Job: the tube of a sealed air damper in a prosthetic knee. Heights run along its axis from the damper's lower pivot.

Below, the base has a 37 mm flange at 23 mm. Above the flange sits a 1.5 mm O-ring that seals in a 34 mm mouth, up to 25.2, and then an M33 x 1 outside thread up to 30. On top, the cap's flange lands at 94. Its O-ring seals in a 23 mm mouth down to 91.8, and its M22 x 1 thread ends at 88.

Between them runs a 30 mm piston with a rubber seal and a PTFE guide ring, which sweep from 33 to 85. Pressure peaks at 8 bar, 3 million strokes. The tube swings inside a frame and may be 38 mm across at most. Light weight counts. 200 a year.

At 8 bar strength is hardly the issue; threads, seals and a bore that lasts are. I turn the barrel from 6061-T6 and anodise it, so that the guide ring runs on a hard surface.

It reaches from 23 to 94 mm and is 37 mm across, flush with the base's flange. The 30 mm bore is full size from 33 mm, just where the guide ring turns back, with a taper below it that leads the seal in. At 88 mm it closes to the M22 x 1 thread, which leaves a thick neck for the cap. The lower thread ends in a relief groove.

Round the 34 mm sealing mouth the wall is 1.5 mm, and the hoop stress there is 0.8 × 17 / 1.5 = 9 MPa. The outside has a waist of 33 mm, which thins the wall to the same 1.5 mm.

The model, in build123d:

```python
"""Barrel."""

from build123d import *

BARREL_D, BARREL_FOOT, BARREL_TOP, BORE, BORE_TOP = 37, 23, 94, 30, 88
WAIST_D, WAIST, WAIST_RAMP = 33, (33, 53), 4
BARREL_M = 33
GLAND_M = 22
STATIC_W = 2.2
BASE_TOP = 30
LEAD, EASE = 0.5, 0.3  # lead-in chamfers, large and small


def half_section(points):
    """The closed (radius, z) outline of a turned piece, on the XZ plane."""
    with BuildSketch(Plane.XZ) as outline:
        with BuildLine():
            Polyline(*points, close=True)
        make_face()
    return outline.sketch


def seal_bore(thread):
    """Diameter of the mouth in which the O-ring behind a thread seals."""
    return thread + 1


def barrel_mouth():
    mouth, r, seal = seal_bore(BARREL_M) / 2, BARREL_M / 2, BARREL_FOOT + STATIC_W + 0.2
    relief = BASE_TOP + 0.5
    return [(mouth + EASE, BARREL_FOOT), (mouth, BARREL_FOOT + 2 * EASE), (mouth, seal), (r, seal), (r, relief), (r + 0.2, relief), (r + 0.2, relief + 1.5),
            (BORE / 2 + LEAD, relief + 1.5), (BORE / 2, relief + 1.5 + 2 * LEAD), (BORE / 2, BORE_TOP)]


def barrel_neck():
    mouth, seal = seal_bore(GLAND_M) / 2, BARREL_TOP - STATIC_W - 0.2
    return [(GLAND_M / 2, BORE_TOP), (GLAND_M / 2, seal), (mouth, seal), (mouth, BARREL_TOP - 2 * EASE), (mouth + EASE, BARREL_TOP)]


def barrel_outside():
    r = BARREL_D / 2
    waist, (low, high) = WAIST_D / 2, WAIST
    return [(r - EASE, BARREL_TOP), (r, BARREL_TOP - EASE), (r, high), (waist, high - WAIST_RAMP), (waist, low + WAIST_RAMP), (r, low), (r, BARREL_FOOT + EASE), (r - EASE, BARREL_FOOT)]


with BuildPart() as barrel:
    revolve(half_section([*barrel_mouth(), *barrel_neck(), *barrel_outside()]), Axis.Z)

result = barrel.part
```
